This wheel is the larger half of a double gear in a small servo. It has to mesh low down, yet carry its pinion high, over a fixed hood. Heights are from the underside of its teeth, on its own axis.

- Driver: 10 teeth, module 0.3, 20 degrees, shift +0.4, full teeth from −0.6 to 1.9 mm, 9.0 mm away; reduction 5:1, backlash 0.03 mm, all from your wheel.
- Hood: 6.8 mm across up to 1.2 mm, then a 4 mm post up to 3.4 mm.
- Pinion carried: 10 teeth, module 0.4, shift +0.4, starting at 3.6 mm. Its lower end is topped to 4.4 mm across and chamfered; it comes from above.
- Neighbours: a gear 6.64 mm across, 9.0 mm away, from 2.0 mm up; a wheel overhead at 5.7 mm.

Torque is 0.12 N m at stall, greased. We build 30,000 a year.

The hood forces the shape: a toothed rim at the bottom and a bell-shaped hub above it. The bell's 7.4 mm bore clears the hood by 0.3 mm, and its 10 mm outside stays 0.7 mm from the neighbouring gear.

At stall the teeth carry 120 / 7.5 = 16 N. The −0.4 shift and the backlash leave each tooth 0.54 mm thick at its root. With one tooth loaded near its tip, 0.63 mm up, over a 1.5 mm face, that is about 6 x 16 x 0.63 / (1.5 x 0.54²) = 138 MPa, which half-hard brass bears, and brass cuts quickly. Fifty teeth with −0.4 shift keep the 9.0 mm centres.

The web on top is 1.6 mm thick and has a hole broached to the pinion's own tooth form. It grips only the topped tips, by 0.01 mm, so the torque passes through teeth and the pinion is hardly squeezed. A countersink lets the pinion be turned until it drops in.

The total height of 5.2 mm leaves 0.5 mm under the wheel above. The bell is turned and hollowed in one holding, then the rim is hobbed.

CAD program (CadQuery, mm):

```python
"""Second wheel."""

import math
import cadquery as cq

WHEEL_2 = (0.3, 50, -0.4)
PINION_2 = (0.4, 10, 0.4)
PRESSURE_ANGLE, BACKLASH = 20, 0.03  # of each mesh, all taken off the wheel's teeth
LEAD_IN = 0.3
STUB_PRESS, STUB_PLAY = 0.01, 0.01  # a pinion's stub is tight across its topped teeth only, which spares its bore; flanks and roots are free
STUB_2_D = 4.4
WHEEL_2_T = 1.5
BELL_D, BELL_BORE, BELL_H, BELL_WEB = 10, 7.4, 5.2, 1.6  # the hub of wheel 2


def tip_d(gear):
    module, teeth, shift = gear
    return module * (teeth + 2 + 2 * shift)


def root_d(gear):
    module, teeth, shift = gear
    return module * (teeth - 2.5 + 2 * shift)


def polar(radius, degrees):
    return radius * math.cos(math.radians(degrees)), radius * math.sin(math.radians(degrees))


def thinning(gear):
    """Wheels, which are shifted inward and have the broader tips, give all of the backlash."""
    return BACKLASH if gear[2] < 0 else 0


def flank(gear, top_d=None, play=0.0):
    """(radius, half the tooth's angle) from root to tip along the involute; play is added to flanks and roots."""
    module, teeth, shift = gear
    alpha = math.radians(PRESSURE_ANGLE)
    pitch_r = module * teeth / 2
    base_r, root_r, top_r = pitch_r * math.cos(alpha), root_d(gear) / 2 + play, (top_d or tip_d(gear)) / 2
    thickness = module * (math.pi / 2 + 2 * shift * math.tan(alpha)) - thinning(gear) + 2 * play
    start_r = max(base_r, root_r)
    points = []
    for radius in (start_r, (2 * start_r + top_r) / 3, top_r):
        roll = math.acos(base_r / radius)
        points.append((radius, math.degrees(thickness / 2 / pitch_r + math.tan(alpha) - alpha - math.tan(roll) + roll)))
    return [(root_r, points[0][1])] * (root_r < start_r) + points


def gear_outline(gear, **options):
    """Spur teeth, the first one centred on +x."""
    points, pitch = flank(gear, **options), 360 / gear[1]
    (root_r, root_a), top_r = points[0], points[-1][0]
    outline = cq.Workplane("XY").moveTo(*polar(root_r, -root_a))
    for k in range(gear[1]):
        middle = k * pitch
        up = [polar(r, middle - a) for r, a in points]
        down = [polar(r, middle + a) for r, a in reversed(points)]
        if len(points) > 3:
            outline = outline.lineTo(*up[1])
        outline = (
            outline.threePointArc(*up[-2:])
            .threePointArc(polar(top_r, middle), down[0])
            .threePointArc(*down[1:3])
        )
        if len(points) > 3:
            outline = outline.lineTo(*down[3])
        outline = outline.threePointArc(
            polar(root_r, middle + pitch / 2), polar(root_r, middle + pitch - root_a)
        )
    return outline.close()


def mouth(d, angle=90):
    """The cone of a countersink that is d across at z = 0, and points down."""
    depth = d / 2 / math.tan(math.radians(angle / 2))
    return (
        cq.Workplane("XZ")
        .polyline([(0, 0), (d / 2, 0), (0, -depth)])
        .close()
        .revolve(360, (0, 0, 0), (0, 1, 0))
    )


def stub_hole(gear, stub_d):
    """The broached hole that grips a pinion's stub."""
    return gear_outline(gear, top_d=stub_d - STUB_PRESS, play=STUB_PLAY)


def stub_mouth_d(gear):
    """The countersink that leads the stub into that hole."""
    return root_d(gear) + 2 * LEAD_IN


def make_second_wheel():
    """Its hub is a bell, which covers the hood and lifts the pinion to the wheel overhead."""
    bell = cq.Workplane("XY").circle(BELL_D / 2).extrude(BELL_H).faces(">Z").edges().chamfer(LEAD_IN)
    bore = cq.Workplane("XY").circle(BELL_BORE / 2).extrude(BELL_H - BELL_WEB)
    return (
        gear_outline(WHEEL_2)
        .extrude(WHEEL_2_T)
        .union(bell)
        .cut(bore)
        .cut(stub_hole(PINION_2, STUB_2_D).extrude(BELL_H))
        .cut(mouth(stub_mouth_d(PINION_2)).translate((0, 0, BELL_H)))
    )


result = make_second_wheel()
```
